- Purpose: hangs under the turning reducer case of a robot's vertical axis, and pushes a sliding stop round with it.
- Datum: the axis, and the underside of the case's flange; depths go down from there.
- Flange Ø440, held by M12 screws on a Ø410 circle, 22.5° apart. Longer screws may be used.
- Case body below the flange: radius 190, down to 45 deep.
- Slide's finger: 12° wide, radius 198 to 224, from 34.6 to 50 deep. The rest of the slide begins at radius 224.
- Fixed track below: 53 deep, from radius 214 outward.
- Contact must begin at 167.8° of turn from the position opposite the finger, either way.
- Load: 6,400 N m about the axis from the drive at its peak, and the blow of the arm at full speed: 128° a second, with a payload of 30 kg at 2.2 m. The slide passes it on to a polyurethane buffer.
- 1,200 a year, in a closed space.

Two existing screws carry the dog, so the case needs no extra threads. It is a T of S355, 25.4 thick, milled from flat bar on edge and zinc-plated.

The wing is 112 wide and 20 high, with two 13.5 mm holes 80 apart. Its inner face stands at radius 191, 1 mm off the case body. The tooth goes down to 49: it covers 14.4 of the finger's height and clears the track by 4. Its width of 44 sets the contact angle, as half of it takes up 6.2° at mid-thickness.

At radius 207 the load is 6,400 / 0.207 = 31 kN. It acts 22 below the wing, on a root of 25.4 x 44, and bends it with about 82 MPa. A 3 mm radius eases that corner. Even of class 12.9, two M12 screws grip with only some 20 kN (2 x 70 kN x 0.15), so at 31 kN the dog slips in its holes and they take the load in shear.

That is the drive's push alone, and the dog is not yet shown to hold the blow. At 128° a second, or 2.23 rad/s, the payload by itself brings 0.5 x 30 x (2.2 x 2.23)² = 360 J, and the arm's own mass and the motor's rotor more. Before the dog is made, the buffer's peak force must be worked out for the whole arm and the rotor, and the tooth, the wing and the two screws sized for it.

CAD program (FreeCAD, mm):

```python
"""A1 stop dog.

X = 0 is the underside of the case's flange, and -X points down. Z = 0 is the inner face, at radius 191, and Z points away from the axis.
"""

from math import radians, sin, cos
import FreeCAD as App
import Part
from FreeCAD import Vector

CLEAR = {3: 3.4, 4: 4.5, 5: 5.5, 6: 6.6, 8: 9, 10: 11, 12: 13.5, 16: 17.5}


def polar(radius, angle):
    return radius * cos(radians(angle)), radius * sin(radians(angle))


def mirrored(half):
    """An outline from its half above the first axis."""
    return half + [(x, -y) for x, y in reversed(half) if y]


A1_CASE_SCREWS = (410, 16, 12)  # pitch circle, number, thread
A1_DOG_R, A1_DOG_THICK, A1_DOG_WING, A1_DOG_TOOTH, A1_DOG_ANGLE = 191, 25.4, (20, 56), (49, 22), 11.25  # depth and half width; it stands between two case screws
A1_DOG_FILLET = 3
A1_DOG_SCREW = polar(A1_CASE_SCREWS[0] / 2, A1_DOG_ANGLE)

edge = mirrored([(0, A1_DOG_WING[1]), (-A1_DOG_WING[0], A1_DOG_WING[1]), (-A1_DOG_WING[0], A1_DOG_TOOTH[1]), (-A1_DOG_TOOTH[0], A1_DOG_TOOTH[1])])
points = [Vector(x, y, 0) for x, y in edge]
dog = Part.Face(Part.makePolygon(points + points[:1])).extrude(Vector(0, 0, A1_DOG_THICK))

# The inner corners between the tooth and the wings
roots = [e for e in dog.Edges
         if abs(e.CenterOfMass.x + A1_DOG_WING[0]) < 1e-4
         and abs(abs(e.CenterOfMass.y) - A1_DOG_TOOTH[1]) < 1e-4]
dog = dog.makeFillet(A1_DOG_FILLET, roots)

# Through holes for two case screws
holes = [Part.makeCylinder(CLEAR[A1_CASE_SCREWS[2]] / 2, A1_DOG_WING[0],
                           Vector(-A1_DOG_WING[0], side * A1_DOG_SCREW[1], A1_DOG_SCREW[0] - A1_DOG_R),
                           Vector(1, 0, 0))
         for side in (-1, 1)]
dog = dog.cut(holes)

result = dog
Part.show(result)
```
